In a plier stapler, this part pushes one staple out of the magazine and through the paper. Positions are forward of and above the main pivot, at rest.
- It hangs from the driver arm, whose ceiling is 20 up; a 1.6 mm rivet goes through the ceiling 142.5 forward.
- The staple is 9.30 wide, of 0.48 wire, with its crown's top 4.4 up. It lies against a front plate whose inner face is 147 forward. The next staple is right behind it.
- The exit slot is 0.6 mm deep, front to back.
- The arm turns 3.2 degrees nose down relative to the magazine, which moves this part 8.2 mm down.
- A fixed lug on the front plate, 3 wide and 0.8 thick with its underside 7.9 up, reaches 1.4 mm back across this part's path. At rest the magazine must hang from this part by that lug.
- Thrust 150 N, and up to 360 N in a jam.
- Yearly need: 200,000.

It must be thinner than the wire, so that it takes the first staple only, yet not buckle. I use 0.4 mm C45 strip, stamped and bent soft, then hardened to 48 HRC.

The leg is 9.3 mm wide, like the staple, and 15.1 mm long. A slot 3.3 mm wide lets the lug through, from 3 to 12.5 mm above the tip: its lower end carries the magazine at rest, and its upper end stays clear at full stroke. That leaves 6 mm of width. Counted as slotted all the way and free to turn at both ends, the leg buckles at π² × 210,000 × 0.032 / 15.1² = 290 N. In 0.3 mm sheet it would be about 122 N, too little. The 290 N covers the thrust of 150 N, but not the 360 N of a jam. The riveted foot and the ceiling hinder the top from turning; if they held it fully, the leg would bear about 2.05 × 290 = 590 N. The jam is to be tested.

In place, the leg leans about 3 degrees, tip forward, so it stands upright when the arm has turned. If it is also bent to 3 degrees, the tip is 0.1 mm clear of the front plate. That puts its back face 0.5 mm behind the plate, 0.02 mm more than the wire, so it can catch the next staple, and play in the pivot adds to that. So I bend it to a free lean of 5 degrees, and the model shows it free. The 2 degrees more carry the tip 0.5 mm forward, 0.4 mm past the plate's inner face, so the plate holds it back and it rides there, sprung, over the first staple only: its back face is then 0.4 mm behind the plate, 0.08 mm less than the wire. At the top a 4.9 mm foot bends back for the rivet. Two shoulders beside it bear on the ceiling, so the thrust bypasses rivet and bend.

The part in CadQuery (millimetres):

```python
"""Blade."""

from math import cos, radians, sin, tan
import cadquery as cq

RIVET_X = -142.5
RIVET_HOLE = 1.7
ARM_T = 1
ARM_TOP = 21
NOSE = -147
# drawn free, as bent: in place the front plate, its inner face at NOSE, springs the tip back to a lean of about 3 degrees
BLADE_T, BLADE_R, BLADE_W, BLADE_LEAN, BLADE_FOOT_W, BLADE_FOOT_END = 0.4, 0.6, 9.3, 5, 4.9, -139
BLADE_TIP, BLADE_SLOT, BLADE_SLOT_W, BLADE_SLOT_R = (NOSE - 0.22, 4.94), (2.98, 12.5), 3.3, 0.2  # the slot is measured up from the tip
ROOF = ARM_TOP - ARM_T
BLADE_L, SHOULDER_Y = (ROOF - BLADE_TIP[1]) / cos(radians(BLADE_LEAN)), BLADE_FOOT_W / 2 + 0.5
BLADE_LEG = [(0, BLADE_W / 2), (BLADE_L, BLADE_W / 2), (BLADE_L, SHOULDER_Y), (BLADE_L - 1.4, SHOULDER_Y)]  # two shoulders bear the thrust on the roof
BLADE_KNEE = (BLADE_TIP[0] + (ROOF - BLADE_T / 2 - BLADE_TIP[1]) * tan(radians(BLADE_LEAN)), ROOF - BLADE_T / 2)


def both_sides(half):
    """The corners of a whole plan, from those on one side of the x axis."""
    return [(x, -y) for x, y in half] + half[::-1]


# the folded strip: leg and foot, with the sheet's two faces meeting at the knee
across = (BLADE_T / 2 * cos(radians(BLADE_LEAN)), -BLADE_T / 2 * sin(radians(BLADE_LEAN)))
mitre = BLADE_T / 2 * tan(radians(45 - BLADE_LEAN / 2))
outer = (BLADE_KNEE[0] - mitre, ROOF)
inner = (BLADE_KNEE[0] + mitre, ROOF - BLADE_T)
blade = (
    cq.Workplane("XZ")
    .polyline([
        (BLADE_TIP[0] - across[0], BLADE_TIP[1] - across[1]),
        outer,
        (BLADE_FOOT_END, ROOF),
        (BLADE_FOOT_END, ROOF - BLADE_T),
        inner,
        (BLADE_TIP[0] + across[0], BLADE_TIP[1] + across[1]),
    ])
    .close()
    .extrude(BLADE_FOOT_W / 2, both=True)
    .edges(cq.selectors.NearestToPointSelector((outer[0], 0, outer[1])))
    .fillet(BLADE_R + BLADE_T)
    .edges(cq.selectors.NearestToPointSelector((inner[0], 0, inner[1])))
    .fillet(BLADE_R)
)

# x runs up the leg from the tip
leg = cq.Plane(
    origin=(BLADE_TIP[0], 0, BLADE_TIP[1]),
    xDir=(sin(radians(BLADE_LEAN)), 0, cos(radians(BLADE_LEAN))),
    normal=(-cos(radians(BLADE_LEAN)), 0, sin(radians(BLADE_LEAN))),
)
plate = cq.Workplane(leg).polyline(both_sides(BLADE_LEG)).close().extrude(BLADE_T / 2, both=True)
slot = (
    cq.Workplane(leg)
    .center(sum(BLADE_SLOT) / 2, 0)
    .placeSketch(cq.Sketch().rect(BLADE_SLOT[1] - BLADE_SLOT[0], BLADE_SLOT_W).vertices().fillet(BLADE_SLOT_R))
    .extrude(BLADE_T, both=True)
)
rivet_hole = (
    cq.Workplane("XY", origin=(RIVET_X, 0, ROOF))
    .circle(RIVET_HOLE / 2)
    .extrude(2 * BLADE_T, both=True)
)

result = blade.union(plate).cut(slot).cut(rivet_hole)
```
